Please draw the pinion that sits on the shaft of a small DC motor and drives the first planetary stage of its gearbox.

- Shaft: steel, 2.0 in diameter, with a flat that leaves 1.6 across.
- It drives three PA6 planets with 11 teeth, module 0.5 and 25° pressure angle, on a 5.25 radius round the shaft. They are 2.5 wide, and the pinion should cover just that width.
- A carrier plate turns 0.1 in front of it, at about a quarter of its speed.

The motor runs at up to 7,830 rpm, starts and reverses constantly, and gives 8.5 mN m at its current limit. The pinion must not creep along the shaft or turn on it, and there is no room for a screw. Quiet running matters in a classroom. 300,000 a year.

An orbit of 5.25 at module 0.5 means 21 teeth between pinion and planet, so the pinion has 10. It is 2.5 wide, like its planets.

The load is light: 8.5 / 2.5 = 3.4 N at the pitch circle, shared by three planets. Acetal is strong enough for that, and runs more quietly on PA6 than metal would. Moulding gives finished teeth at this volume.

The bore copies the shaft's D shape, so the flat carries the torque through every reversal. It is 0.03 under the shaft's size, and that press fit alone keeps the pinion in place. About 0.9 of material remains between the bore and the tooth roots, which are on a 3.8 circle.

The part is too small to be gated on a tooth without spoiling it. One face therefore has a dish, 0.35 deep, inside the roots. The gate's stub stays down in it and can't rub on a neighbour.

CAD program (build123d, mm):

```python
"""Sun."""

import math
from functools import cache
from build123d import *

GEAR_BACKLASH = 0.08
SUN_TEETH = 10
FINE_MODULE = 0.5
FINE_ANGLE = 25
FINE_TIP = 0.95
FINE_ROOT = 1.2
FINE_BACKLASH = 0.04
FACE_W = 2.5
DISH = 0.35
SPINDLE_FLAT = 1.6
PRESS = 0.03
SPINDLE_D = 2


def polar(radius, degrees):
    return radius * math.cos(math.radians(degrees)), radius * math.sin(math.radians(degrees))


def tooth_angle(radius, teeth, module, angle, shift, backlash):
    """Half the angle that an involute tooth takes up at that radius."""
    pitch, alpha = module * teeth / 2, math.radians(angle)
    roll = math.acos(min(1, pitch * math.cos(alpha) / radius))
    return math.degrees((math.pi / 2 + 2 * shift * math.tan(alpha)) / teeth - backlash / (2 * pitch) + math.tan(alpha) - alpha - math.tan(roll) + roll)


@cache
def toothed(teeth, module, angle=20, shift=0.0, tip=1.0, root=1.25, backlash=GEAR_BACKLASH):
    """A spur gear's outline with a tooth on X."""
    pitch = module * teeth / 2
    low, high = pitch + (shift - root) * module, pitch + (shift + tip) * module
    start = max(low, pitch * math.cos(math.radians(angle)))
    flank = [(r, tooth_angle(r, teeth, module, angle, shift, backlash)) for r in (start, 0.6 * start + 0.4 * high, high)]
    with BuildSketch() as outline:
        with BuildLine():
            for k in range(teeth):
                mid, step = k * 360 / teeth, 360 / teeth
                for side in (-1, 1):
                    ThreePointArc(*[polar(r, mid + side * half) for r, half in flank])
                    if start > low:
                        Line(polar(low, mid + side * flank[0][1]), polar(start, mid + side * flank[0][1]))
                ThreePointArc(*[polar(high, mid + side * flank[2][1]) for side in (-1, 0, 1)])
                ThreePointArc(polar(low, mid + flank[0][1]), polar(low, mid + step / 2), polar(low, mid + step - flank[0][1]))
        make_face()
    return outline.sketch


def fine(teeth):
    return toothed(teeth, FINE_MODULE, FINE_ANGLE, 0, FINE_TIP, FINE_ROOT, FINE_BACKLASH)


def spindle_end(grip=0.0):
    """The D-cut end of the DC motor's spindle."""
    with BuildSketch() as section:
        Circle((SPINDLE_D - grip) / 2)
        with Locations((SPINDLE_FLAT - SPINDLE_D / 2 - grip / 2, 0)):
            Rectangle(SPINDLE_D, SPINDLE_D, align=(Align.MIN, Align.CENTER), mode=Mode.SUBTRACT)
    return section.sketch


def dished(teeth):
    """A fine gear with one face sunk inside the roots, so that the stub of its gate rubs on nothing."""
    root = FINE_MODULE * (teeth / 2 - FINE_ROOT)
    with BuildPart() as part:
        extrude(fine(teeth), amount=FACE_W)
        with Locations((0, 0, FACE_W - DISH / 2)):
            Cone(root - 0.25, root - 0.1, DISH, mode=Mode.SUBTRACT)
    return part.part


with BuildPart() as part:
    add(dished(SUN_TEETH))
    extrude(spindle_end(PRESS), amount=FACE_W, mode=Mode.SUBTRACT)

result = part.part
```
